Chips fall from the end of a conveyor into a bin that is pushed underneath. This part closes the gap between casing and bin along one side of the outlet. Lengths count from the discharge end, heights from the casing's underside.

- The casing's side wall has a lip that hangs down 16 mm, from 22 to 222 mm. Three M5 screws pass through it at 34, 122 and 210 mm, 8 mm below the underside.
- A steel strip as large as the lip presses the part against the lip's outer face.
- The bin's rim passes 40 mm below the underside. The part must reach at least 10 mm past it, yet give way whenever the bin is moved, and hang straight again afterwards.
- Steel chips strike it, and cutting emulsion with oil wets it all day.
- It must be quick to replace.
- 400 a year, two on each conveyor.

Whatever closes this gap stands in the bin's way, so it has to bend. Sheet metal reaching below the rim would be caught and buckled. I use a flap of 2 mm NBR rubber: it folds aside, hangs straight again by its own spring, and stands up to oil and emulsion, in which natural rubber swells.

The flap is 200 mm long like the lip, and 55 mm high. That brings it 15 mm below the bin's rim. The upper 16 mm are clamped between lip and strip, and the other 39 mm are free to bend.

Three 5.5 mm holes match the screws in the lip. They lie 8 mm below the upper edge, halfway up the clamped band. The lower corners are rounded to only 5 mm, which leaves the ends 50 mm high, 10 mm past the rim. Corners of 25 mm would be too much: over the last 10 mm at each end the flap would reach less than 10 mm past the rim, and its end edges would stop 10 mm above it.

It is cut flat from sheet in one step, without a mould, and the same piece fits left and right. A torn one is changed by undoing three screws.

CAD program (FreeCAD, mm):

```python
"""Skirt. Rubber flap beside the discharge opening. Origin: the casing's, in y and z."""

import FreeCAD as App
import Part
from FreeCAD import Vector

CLEAR = {4: 4.5, 5: 5.5, 6: 6.6, 8: 9, 10: 11, 12: 13.5}  # clearance holes
LIFT = 55
THIN = 2
SKIRT_Y, SKIRT_LIP, SKIRT_CORNER, SKIRT_SCREW_YS = (22, 222), 16, 5, (34, 122, 210)
SKIRT_SCREWS = [(y, -SKIRT_LIP / 2) for y in SKIRT_SCREW_YS]

flap = Part.makeBox(THIN, SKIRT_Y[1] - SKIRT_Y[0], LIFT, Vector(-THIN / 2, SKIRT_Y[0], -LIFT))

# the two lower corners, along x; small, so that the ends too reach 10 past the bin's rim
corners = [
    e for e in flap.Edges
    if abs(e.CenterOfMass.x) < 0.01 and abs(e.CenterOfMass.z + LIFT) < 0.01
]
flap = flap.makeFillet(SKIRT_CORNER, corners)

screws = [
    Part.makeCylinder(CLEAR[5] / 2, THIN + 2, Vector(-THIN / 2 - 1, y, z), Vector(1, 0, 0))
    for y, z in SKIRT_SCREWS
]

result = flap.cut(screws)
Part.show(result)
```
